Two angular contact bearings (12 × 28 × 8 mm) and a magnetic shaft seal stand in one 28 mm bore. The same ring is used in two places:

- between the bearings' outer rings, beside an inner sleeve of the same length on the shaft;
- between the front bearing's outer ring and the first magnetic pole, round a turning locknut of 22 mm diameter and 4 mm width that lies against the bearing. The pole's face toward the ring has a recess 25.4 mm across and 0.5 mm deep.

Requirements:
- touch only the outer rings; the inner rings are 17.1 mm across;
- pass on 540 N along the axis;
- lead no flux from the pole to the bearings;
- match the inner sleeve's length, so that the pair keeps its preload;
- length free between 5 and 8 mm;
- 400 a year, two in each drive.

The locknut decides both free sizes. A bore of 23 mm clears its 22 mm rim by 0.5 mm all round, and a length of 6 mm leaves 2.5 mm between the nut and the floor of the pole's recess. The same 6 mm suits the place between the bearings, so one piece serves both.

The outside is 27.97 mm, a sliding fit in the 28 mm bore. Inside its chamfers each end face has about 151 mm², so even on half of it 540 N presses with only 7.2 MPa. Strength therefore doesn't choose the material. Flux does: 303 is practically non-magnetic, and it cuts freely.

The ring is turned and parted from bar, then ground to length side by side with the inner sleeve. Equal length matters more than the exact figure, since any difference goes straight into the bearings' preload. Chamfers of 0.3 mm on all edges keep burrs off the faces.

The model, in CadQuery:

```python
"""Bearing spacer."""

import cadquery as cq

SLIP = 0.03  # play of a pilot in its bore
MAIN = (12, 28, 8, 17.1)
SPACER_LONG = 6
SPACER_BORE = 23
POLE_D = MAIN[1] - SLIP
CHAMFER = 0.3

spacer = (
    cq.Workplane("XY")
    .circle(POLE_D / 2)
    .circle(SPACER_BORE / 2)
    .extrude(SPACER_LONG)
    .edges("%CIRCLE")
    .chamfer(CHAMFER)
)

result = spacer
```
